- Joins the two bent sides of a small ukulele where they butt at the tail, and ties soundboard and back together there.
- Datum: the seam on the centreline, at the soundboard's outer face.
- The sides' inner face is 1.5 mm inside the seam. It is straight for 4 mm each way, then curves at 144.5 mm radius.
- The soundboard's inner face lies at 1.8 mm; the back's at 55.2 mm, falling 1.7° toward the neck, with a slight arch of about 4,600 mm radius.
- Linings along the sides begin 31 mm from the centreline.
- The strings tip the bridge and lift the soundboard here with about 15 N.
- Every gram counts: the whole instrument must stay under 400 g.
- Inside the body, unseen. Make 40 a year.

With only 15 N to carry, this block is really a glue surface. I make it 61 mm wide, which fills the space between the linings and leaves 0.5 mm at each end. Each side then gets about 30 × 53 = 1,600 mm² of glue.

Spruce is the lightest sensible wood for it, at roughly 15 g. It is routed, with the outer face following the curve of the sides so that the glue line stays thin right out to the ends. Thickness is 12 mm on the centreline and a little less toward the ends, where the sides curve in. The two inner upright corners are rounded to 5 mm. The rear face is cut to the slope and arch of the back, so the back beds on the whole block.

The model, in FreeCAD:

```python
"""Tail block."""

from math import sqrt
import FreeCAD as App
import Part
from FreeCAD import Vector

TAIL_BOUT_R = 146
TAIL_FLAT = 4
TAIL_DEPTH, BACK_SLOPE, ARCH_R = 57, 1.7, 4600
PLATE_T, SIDE_T = 1.8, 1.5
TAIL_BLOCK = (61, 12)
BLOCK_R = 5


def rim_y(x, inset=0):
    """The outline's y at x in the first bout beside the tail flat, so far inside it."""
    return TAIL_BOUT_R - sqrt((TAIL_BOUT_R - inset) ** 2 - (x - TAIL_FLAT) ** 2)


def beyond_arch(depth):
    """All that lies behind the back's arch over the block, taken so far under its outer face."""
    half_width = TAIL_BLOCK[0]
    edge_z = sqrt((ARCH_R - depth) ** 2 - half_width**2) - ARCH_R
    left = Vector(-half_width, -TAIL_FLAT, edge_z)
    right = Vector(half_width, -TAIL_FLAT, edge_z)
    arch = Part.Arc(left, Vector(0, -TAIL_FLAT, -depth), right).toShape()
    sides = Part.makePolygon([
        right,
        Vector(half_width, -TAIL_FLAT, TAIL_DEPTH / 2),
        Vector(-half_width, -TAIL_FLAT, TAIL_DEPTH / 2),
        left,
    ])
    face = Part.Face(Part.Wire([arch] + sides.Edges))
    solid = face.extrude(Vector(0, 2 * (TAIL_BLOCK[1] + TAIL_FLAT), 0))
    solid.rotate(Vector(0, 0, 0), Vector(1, 0, 0), -BACK_SLOPE)
    solid.translate(Vector(0, 0, TAIL_DEPTH))
    return solid


def block(y, width, thickness):
    x_side = width / 2
    x_mid = (TAIL_FLAT + x_side) / 2
    y_side, y_mid = rim_y(x_side, SIDE_T), rim_y(x_mid, SIDE_T)
    y_front = y + thickness

    flat_left = Vector(-TAIL_FLAT, SIDE_T, PLATE_T)
    flat_right = Vector(TAIL_FLAT, SIDE_T, PLATE_T)
    side_left = Vector(-x_side, y_side, PLATE_T)
    side_right = Vector(x_side, y_side, PLATE_T)
    sides = Part.makePolygon([
        side_right,
        Vector(x_side, y_front, PLATE_T),
        Vector(-x_side, y_front, PLATE_T),
        side_left,
    ])
    outline = Part.Wire(
        [
            Part.LineSegment(flat_left, flat_right).toShape(),
            Part.Arc(flat_right, Vector(x_mid, y_mid, PLATE_T), side_right).toShape(),
        ]
        + sides.Edges
        + [Part.Arc(side_left, Vector(-x_mid, y_mid, PLATE_T), flat_left).toShape()]
    )
    solid = Part.Face(outline).extrude(Vector(0, 0, TAIL_DEPTH))
    corners = [
        e for e in solid.Edges
        if e.BoundBox.ZLength > 1 and e.BoundBox.YMin > y_front - 0.01
    ]
    return solid.makeFillet(BLOCK_R, corners).cut(beyond_arch(PLATE_T))


result = block(SIDE_T, *TAIL_BLOCK)
Part.show(result)
```
